This is the bottom of a small steering servo's case; it holds the control board. Datum: centre of its underside, Z up, X lengthwise.

- Joint at Z 8 with a section of 16 × 8.2 mm, corner radius 0.5. That section's lip reaches 0.6 mm down: 14.85 × 7.05 mm, corners 1.22 mm, hollowed to a radius of 0.975 mm round the −X case screw and cut away round the other.
- M1 case screws at (±6.95, −3.05). The one at +X goes up, its 1.9 × 0.4 mm head bearing at Z 0.7 and not standing out of the underside. The other comes down and ends at Z 6.3.
- Board of 14.6 × 6.8 × 0.8 mm, corners 1.1 mm, hollowed to a radius of 1.1 mm round both case screws, underside at Z 1.9, pressed down by foam round X 5.6. Solder tails hang 1 mm below it, between X −7 and 1.5 and within 2.5 mm of the centreline. A 0.1 mm insulating film lies on the floor from X −5.4 to 5.4.
- Motor of 6 mm diameter, upright at (4.33, 0), reaches down into the cup to Z 4.1, its tabs to Z 3.5. The foam bears against its end.
- Three 1.1 mm wires, side by side along Y, leave downward at X −6.3. A silicone bead, poured round them on the floor, reaches up to the board and holds its end.
- Dusty use in hired cars; 3,000 a year.

The cup needs thin walls, two fine screw points and a firm seat for the board. Milled 6061-T6 gives all three without a mould, and takes an M1 thread. The walls are 0.55 mm and the inside corners 1.25 mm, so a 2.5 mm cutter can clear the whole cavity from above.

The board rests on 0.55 mm ledges along both long sides and on a wide shelf at the +X end. Between them a well goes down to a 0.6 mm floor, which leaves 1.3 mm for the film and the solder tails. The shelf has a second job: the screw head's relief is 0.7 mm deep and would break through the floor, but under the shelf 1.2 mm of metal remains.

Posts of 0.95 mm radius surround the screws; the one at +X passes the motor with 0.07 mm to spare, so it can't be thicker. The one at −X is tapped 2.5 mm deep, for a screw that enters 1.7 mm. The wires leave through a closed slot of 4 × 1.4 mm, which keeps the end wall whole; the silicone over it keeps the dust out. A chamfer at the mouth guides the lip in.

The part in CadQuery (millimetres):

```python
"""Cup."""

import cadquery as cq

LENGTH, THICK, CORNER_R = 16, 8.2, 0.5
CUP_H = 8
BACK = THICK / 2
FOOT_EDGE = 0.25
SEAM_EDGE = 0.1
WALL = 0.55
INNER_R = 1.25
LEAD_IN = 0.15
SCREW_D, SCREW_PITCH, SCREW_HOLE = 1, 0.25, 1.1
SCREW_INSET = 1.05
SCREW_X, SCREW_Y = LENGTH / 2 - SCREW_INSET, SCREW_INSET - BACK
SCREW_CORE, SCREW_TAP_DEPTH, SCREW_DRILL_DEPTH = SCREW_D - SCREW_PITCH, 2.5, 3.3
RELIEF_DEPTH = 0.7
POST_R = 0.95
FLOOR, LEDGE_Z, LEDGE_W, SHELF_X = 0.6, 1.9, 0.55, 5.7
SLOT_X, SLOT_L, SLOT_W = -6.4, 4, 1.4


def mouths(part, face):
    """The edges of the openings in the selected face."""
    return part.newObject(part.faces(face).val().innerWires()).edges()


def cavity_outline(play=0.0, ledge=False):
    """The inside of the cup, with a screw post in each front corner; with ledge, the well under the board."""
    x, y, post = LENGTH / 2 - WALL - play, BACK - WALL - play - ledge * LEDGE_W, POST_R + play
    right = SHELF_X if ledge else x
    posts = [-SCREW_X] if ledge else [-SCREW_X, SCREW_X]
    return (
        cq.Sketch()
        .polygon([(-x, -y), (right, -y), (right, y), (-x, y), (-x, -y)])
        .push([(at, SCREW_Y) for at in posts])
        .circle(post, mode="s")
        .reset()
        .clean()
        .vertices()
        .fillet(INNER_R - play)
        .reset()
    )


cup = (
    cq.Workplane("XY")
    .rect(LENGTH, THICK)
    .extrude(CUP_H)
    .edges("|Z")
    .fillet(CORNER_R)
    .faces("<Z")
    .edges()
    .chamfer(FOOT_EDGE)
    .faces(">Z")
    .edges()
    .chamfer(SEAM_EDGE)
)

cavity = cq.Workplane("XY", origin=(0, 0, LEDGE_Z)).placeSketch(cavity_outline()).extrude(CUP_H)
cup = mouths(cup.cut(cavity), ">Z").chamfer(LEAD_IN)

well = cq.Workplane("XY", origin=(0, 0, FLOOR)).placeSketch(cavity_outline(ledge=True)).extrude(CUP_H)
lead_slot = cq.Workplane("XY", origin=(SLOT_X, 0, 0)).slot2D(SLOT_L, SLOT_W, 90).extrude(FLOOR)
cup = mouths(cup.cut(well).cut(lead_slot), "<Z").chamfer(SEAM_EDGE)

# The open corner round a screw's head.
relief = (
    cq.Workplane("XY", origin=(LENGTH / 2, -BACK, 0))
    .rect(4 * SCREW_INSET, 4 * SCREW_INSET)
    .extrude(RELIEF_DEPTH)
    .edges("|Z")
    .fillet(SCREW_INSET)
)

result = (
    cup.cut(relief)
    .copyWorkplane(cq.Workplane("XY", origin=(0, 0, CUP_H)))
    .pushPoints([(SCREW_X, SCREW_Y)])
    .hole(SCREW_HOLE)
    .pushPoints([(-SCREW_X, SCREW_Y)])
    .hole(SCREW_D, SCREW_TAP_DEPTH)
    .pushPoints([(-SCREW_X, SCREW_Y)])
    .hole(SCREW_CORE, SCREW_DRILL_DEPTH)
)
```
